A mower drives onto a dock and charges while it stands against two brass blades. Each blade needs a pivoting mount, which also keeps its live metal off the dock's housing.

Datum: the upright pivot axis, at the blade's mid height. The blade is 1.5 mm sheet. Behind the pivot a tail 7 mm high runs back 11 mm, to a spring. Ahead it is 18 mm high from 9 to 24 mm and has two 4 mm holes, 15 ahead and 4.5 above and below the middle. From 26 mm on it is the bare contact, which ends at 63.

The housing's front face is 1 mm ahead of the pivot and its wall is 2.5 thick. It has a window 15.2 wide and 26.6 high, and a slot for the pivot, 4.7 wide and 38.6 high in all. Above and below the window the slot is closed 2.3 mm ahead of the pivot, by pads on the face, and 2.4 mm behind it, by a keeper. The blade must fold 65° to either side.

The mower pushes with up to 3 N at the tip. Outdoors, up to 21 V. Make 300,000 a year, two per dock.

Thickness is the tight size here. At 65° the arm passes the window's front edge at a slant: with a body 4.5 mm thick, 2.25 mm on each side of the middle, its flank would come to 1 x tan 65° + 2.25 / cos 65° = 7.5 mm, and the window gives 7.6. But the pins have play: the spring draws them 0.2 mm back onto the keeper, and the mower's push shifts them 0.15 mm aside. The flank would then come to 1.2 x tan 65° + 2.25 / cos 65° + 0.15 = 8.05 mm, which is 0.45 mm too far out, and the arm would stop at about 63.5°. So the body is 4 mm thick, which brings the flank to 1.2 x tan 65° + 2 / cos 65° + 0.15 = 7.46 mm.

That leaves 1.25 mm of plastic on each face of the brass, enough to insulate 21 V. I mould it round the blade. The plastic flows through the two holes and locks it, so there are no screws in so thin a part. The body ends 22 mm ahead, short of the bare contact, and 2.2 mm behind the pivot.

It is 26 mm high, to fill the window with 0.3 mm to spare above and below. Round pins of 4.4 mm, 38 mm over their ends, turn in the slot. Their round runs on through the body and stands 0.2 mm proud of each flank, where the window has ample room. Glass-filled nylon is strong enough for such slim pins and wears well in them.

The model, in FreeCAD:

```python
"""Dock arm. Moulded round its contact, which points to -y; it swings about z."""

import math
import FreeCAD as App
import Part
from FreeCAD import Vector

DOCK_ARM_H = 26
DOCK_TAIL, CONTACT_T = 11, 1.5
DOCK_CONTACT = [(DOCK_TAIL, -3.5, 2), (DOCK_TAIL, 3.5, 2), (-6, 3.5, 1), (-9, 9, 1), (-24, 9, 1), (-26, 12, 1), (-48, 12, 10), (-66, -6, 5), (-56, -12, 6), (-26, -12, 1), (-24, -9, 1), (-9, -9, 1), (-6, -3.5, 1)]  # y, z on an arm
CONTACT_KEYS, CONTACT_EYE = [(-15, 4.5), (-15, -4.5)], (DOCK_TAIL - 3.5, 0)


def rect(y0, y1, z0, z1, r):
    return [(y0, z0, r), (y1, z0, r), (y1, z1, r), (y0, z1, r)]


def sketch(corners, x):
    """The face inside an outline of rounded corners (y, z, radius), at x."""
    points = [Vector(x, y, z) for y, z, r in corners]
    count, runs = len(points), []
    for k, point in enumerate(points):
        into = (point - points[k - 1]).normalize()
        out = (points[(k + 1) % count] - point).normalize()
        inward = (out - into).normalize()
        r, turn = corners[k][2], into.getAngle(out)
        reach = r * math.tan(turn / 2)
        runs.append((point - into * reach, point + inward * (r / math.cos(turn / 2) - r), point + out * reach))
    edges = []
    for k, run in enumerate(runs):
        edges.append(Part.Arc(*run).toShape())
        edges.append(Part.LineSegment(run[-1], runs[(k + 1) % count][0]).toShape())
    return Part.Face(Part.Wire(edges))


def hole(at, d):
    return Part.makeCylinder(d / 2, CONTACT_T, Vector(-CONTACT_T / 2, at[0], at[1]), Vector(1, 0, 0))


def make_dock_contact():
    contact = sketch(DOCK_CONTACT, -CONTACT_T / 2).extrude(Vector(CONTACT_T, 0, 0))
    for at in CONTACT_KEYS:
        contact = contact.cut(hole(at, 4))
    return contact.cut(hole(CONTACT_EYE, 2))  # for the spring's hook


half = DOCK_ARM_H / 2
arm = sketch(rect(-22, 2.2, -half, half, 2), -2).extrude(Vector(4, 0, 0))  # so thin that it folds by 65 degrees in its window, even with the pins' play
pin = Part.makeCylinder(4.4 / 2, 2 * (half + 6), Vector(0, 0, -half - 6))
arm = arm.fuse(pin).removeSplitter()
arm = arm.cut(make_dock_contact()).removeSplitter()

result = arm
Part.show(result)
```
